A welding table at up to 34 V and 400 A must be kept electrically apart from the 400 mm iron faceplate that carries it, and this part lies between the two. From the common axis: a live copper shaft of 36 mm runs through the middle; a grease outlet 65 mm out must stay reachable through a 16 mm hole in the table; and eight insulating bushes of 24 mm stand 2 mm proud of the faceplate on a 350 mm circle, six at 60° steps from 0° and two at 90° and 270°. The outlet lies at 90°. Six bolts press the joint together with 150 kN in all, over a ring from 166 to 400 mm. The table must stay flat on it, warm and dusty, for years. The maker builds 250 tables annually.

At 34 V almost any plastic would insulate, so what decides is the clamping. The joint sees 150,000 N over roughly 100,000 mm², about 1.5 MPa on average. It isn't spread evenly, though: each bolt's 25,000 N widens from its 27 mm head to only some 44 mm on its way through the 15 mm steel table. Less the bush hole, that leaves about 1,050 mm², so round each bolt the disc carries some 24 MPa for years. A soft plastic would creep and slacken the bolts; phenolic laminate holds its thickness flatwise and stands the warmth.

I cut the disc from 3 mm sheet and leave its faces as they come. Three millimetres also covers the 2 mm by which the bushes stand out, so they end 1 mm under the table and never carry its weight.

The outside is 400 mm, flush with the faceplate. The bush holes are 24.5 mm, loose enough to drop over all eight at once, because locating the table isn't this part's job. The centre hole is 50 mm and leaves 7 mm round the live shaft. A 16 mm hole at the grease outlet matches the table's, so a key can reach the plug.

The part in FreeCAD (millimetres):

```python
"""Insulating disc."""

import math
import FreeCAD as App
import Part
from FreeCAD import Vector

HOLLOW = {"out_circle": 130, "out_count": 8}  # hollow cycloidal reducer 36.75:1, 1180 N m, flange 250
FACEPLATE_D = 400
FACEPLATE_CIRCLE = 350
INSULATION = 3
TABLE_HOLE = 16


def circle_of(count, d, start=None):
    """Places evenly spaced on a circle; without a start they straddle the x axis."""
    start = 180 / count if start is None else start
    return [(d / 2 * math.cos(a), d / 2 * math.sin(a)) for a in (math.radians(start + 360 * k / count) for k in range(count))]


def outlet_of(r):
    """Where spent grease leaves a cycloidal reducer's output, between two of its screws."""
    return circle_of(r["out_count"], r["out_circle"], 0)[2]


TABLE_BOLTS = circle_of(6, FACEPLATE_CIRCLE, 0)
TABLE_PINS = circle_of(2, FACEPLATE_CIRCLE, 90)
BUSH_D = 24


def round_holes(spots, d):
    return [Part.makeCylinder(d / 2, INSULATION + 2, Vector(x, y, -1)) for x, y in spots]


windows = round_holes([(0, 0)], 50) + round_holes([outlet_of(HOLLOW)], TABLE_HOLE) + round_holes(TABLE_BOLTS + TABLE_PINS, BUSH_D + 0.5)
plate = Part.makeCylinder(FACEPLATE_D / 2, INSULATION)

result = plate.cut(windows)
Part.show(result)
```
